An underwater vehicle is balanced with removable weights in its flooded ends, and ten of them taken off must make up about 1 kg when it moves from sea to fresh water. They slide on two M5 studs, 51 mm from the hull's axis and 24 degrees either side of straight down. Room runs from 39 to 62 mm radius and 45 degrees either side of the bottom. Up to eight lie on one pair of studs, in 113 mm of free length that must also take a 6.2 mm nut. Yearly quantity: 260.

Each plate should weigh a little over 0.1 kg in the water, and eight must fit in about 106 mm. That calls for a dense metal that lives in the sea bare, so I use 316 plate of 12.7 mm. Eight make 101.6 mm.

The outline is a ring sector from 41 to 61 mm radius, 38 degrees either side of the bottom. It uses the curved room and keeps 1 mm from the outer wall and 2 mm from whatever stands inside. Its face is about 1,300 mm². The plate therefore weighs 1,300 x 12.7 x 0.008 g = 132 g in air and 115 g in sea water, and ten make 1.15 kg.

A flat outline suits laser cutting. The two 5.5 mm holes are drilled, so that they stay straight through the thickness and slide over the studs. Corners have 3 mm radii, and tumbling takes off the burrs for bare hands.

CAD program (CadQuery, mm):

```python
"""Trim plate."""

import math
import cadquery as cq

TRIM_SHEET = 12.7
TRIM_RADII = (41, 61)
TRIM_HALF_ANGLE = 38
TRIM_STUD_R = 51
TRIM_STUD_ANGLES = (246, 294)


def round_hull(angle, r):
    return (-r * math.cos(math.radians(angle)), r * math.sin(math.radians(angle)))


def trim_plate_blank():
    inner, outer = TRIM_RADII
    start, end = 270 - TRIM_HALF_ANGLE, 270 + TRIM_HALF_ANGLE
    return (
        cq.Workplane("YZ")
        .moveTo(*round_hull(start, inner))
        .threePointArc(round_hull(270, inner), round_hull(end, inner))
        .lineTo(*round_hull(end, outer))
        .threePointArc(round_hull(270, outer), round_hull(start, outer))
        .close()
        .extrude(TRIM_SHEET)
        .edges("|X")
        .fillet(3)
    )


stud_holes = (
    cq.Workplane("YZ")
    .pushPoints([round_hull(angle, TRIM_STUD_R) for angle in TRIM_STUD_ANGLES])
    .circle(5.5 / 2)
    .extrude(TRIM_SHEET + 1)
)

result = trim_plate_blank().cut(stud_holes)
```
